A limit switch must meet the cam that tells whether a spring is charged, and this part carries it on a steel plate. Places are (right, up) in mm from the cam's axis. The plate has M6 threads at (−24, −31) and (−24.5, 22.5); the switch has two 3.2 mm holes, which belong at (−35.2, 13.2) and (−27.8, −14.2). The middle of the cam's rim runs 14 mm in front of the plate, the switch's plunger 11 mm in front of its own back. A 42 mm ball bearing lies flush in the plate round the axis and must stay uncovered. At assembly the switch is set by about 0.3 mm either way. Light plunger forces, indoors, 2,000 a year.

The switch has to stand 14 − 11 = 3 mm off the plate, so the bracket is a flat piece of 3 mm S235, cut by laser and zinc plated. No bend is needed.

Two M3 threads, drilled and tapped in a jig, take the switch. In 3 mm of steel they have six turns, enough for the light plunger forces, and no nut has to fit behind.

The two mounting holes are 6.6 mm for M6 screws. Their 0.3 mm of play each way is the adjustment: the fitter shifts the bracket with the switch on it until the plunger is pressed in correctly, then tightens. The edge toward the cam is hollowed and stays at least 22.6 mm from the axis, 1.6 mm clear of the bearing. A round pad of 7.6 mm radius gives the upper screw's head full support.

The model, in FreeCAD:

```python
"""Limit bracket."""

import math
import FreeCAD as App
import Part
from FreeCAD import Vector


def polar(r, angle, origin=(0, 0)):
    return origin[0] + r * math.cos(math.radians(angle)), origin[1] + r * math.sin(math.radians(angle))


def turned(point, angle, origin=(0, 0)):
    """Where a point lies, of a piece that stands at origin and is turned by angle."""
    return polar(point[1], angle + 90, polar(point[0], angle, origin))


BRACKET_T = 3
LIMIT = (-31.5, -0.5)
LIMIT_WAY = 15
LIMIT_HOLES = [(0, 14.2), (0, -14.2)]
LIMIT_SCREWS = [(-24, -31), (-24.5, 22.5)]
LIMIT_TAPS = [turned(p, LIMIT_WAY, LIMIT) for p in LIMIT_HOLES]


def outline(*points):
    """Polygon plate; a third number rounds that corner."""
    corners = [Vector(p[0], p[1], 0) for p in points]
    plate = Part.Face(Part.makePolygon(corners + corners[:1])).extrude(Vector(0, 0, BRACKET_T))
    for p in points:
        if len(p) > 2:
            middle = Vector(p[0], p[1], BRACKET_T / 2)
            edges = [e for e in plate.Edges if e.CenterOfMass.distanceToPoint(middle) < 0.001]
            plate = plate.makeFillet(p[2], edges)
    return plate


def holes(d, *places):
    return [Part.makeCylinder(d / 2, BRACKET_T, Vector(x, y, 0)) for x, y in places]


bracket = outline((-15, -37, 4), (-18, -19), (-23.5, 0), (-20, 21), (-26, 28), (-42, 22, 4), (-32, -40.5, 4))
centre = Vector(*LIMIT_SCREWS[1], 0)
# Half a turn puts the cylinder's seam inside the plate
boss = Part.makeCylinder(7.6, BRACKET_T, centre).rotated(centre, Vector(0, 0, 1), 180)
bracket = bracket.fuse(boss).removeSplitter()
bracket = bracket.cut(holes(6.6, *LIMIT_SCREWS))
bracket = bracket.cut(holes(3, *LIMIT_TAPS))  # M3

result = bracket
Part.show(result)
```
